Cooling air leaves a truck's inverter cabinet through a filter in its roof, under a sheet hood that is open at both ends. This part closes one end and holds a stone guard.

Datum: the roof's top and the hood's middle.
- Hood: 690 wide outside, top 420 above the roof, 3 sheet.
- Filter: its frame stands 60 above the roof.
- Air: 0.5 m3/s through each end.
- One end is welded in. The other comes off to change the filter; its screws enter through the hood's sides, 35 and 345 above the roof, and reach 30 inward, through tapped tabs, 13 thick, that are welded to the inside of this end as separate pieces.
- The guard is a separate flat sheet, welded on from inside.
- Rain, dust and vibration.

Make both ends alike: 300 a year.

The end needs a large window with enough border to carry the guard and clear the screws. The screws reach 30 in from each side, so the side borders are 35. That leaves a window 620 wide. Its lower edge is 65 above the roof, just over the filter's frame, and it is 320 high. Half a cubic metre a second then passes at 0.5/0.198 = 2.5 m/s, before the guard takes its share.

I cut it from 3 structural sheet, the hood's own thickness, so the two weld together without burning through. It is flat, with no folds, and both ends are the same piece.

The outline follows the hood's 690 width and full height. Over the lowest 170 it splays out by 55 on each side, so the fixed end has 800 of foot to weld to the roof instead of 690. Its top corners are left square and cover the hood's rounded ones.

CAD program (CadQuery, mm):

```python
"""Small hood frame, drawn in the truck's coordinates with y up: the hood's middle is at x = -765, the roof's top at y = 5954.76."""

import cadquery as cq

T3 = 3.04
T5 = 4.76
CABINET_TOP = 5950
HOODS = [(-1110, -420), (-215, 1165)]
HOOD_TOP = 6375
HOOD_FLARE = (55, 170)


def hood_frame(x0, x1):
    (out, up), foot = HOOD_FLARE, CABINET_TOP + T5
    bottom, top = CABINET_TOP + 70, HOOD_TOP - 35
    return (
        cq.Workplane("XY")
        .polyline([(x0 - out, foot), (x1 + out, foot), (x1, foot + up), (x1, HOOD_TOP), (x0, HOOD_TOP), (x0, foot + up)])
        .close()
        .moveTo((x0 + x1) / 2, (bottom + top) / 2)
        .rect(x1 - x0 - 2 * 35, top - bottom)
        .extrude(T3)
    )


result = hood_frame(*HOODS[0])
```
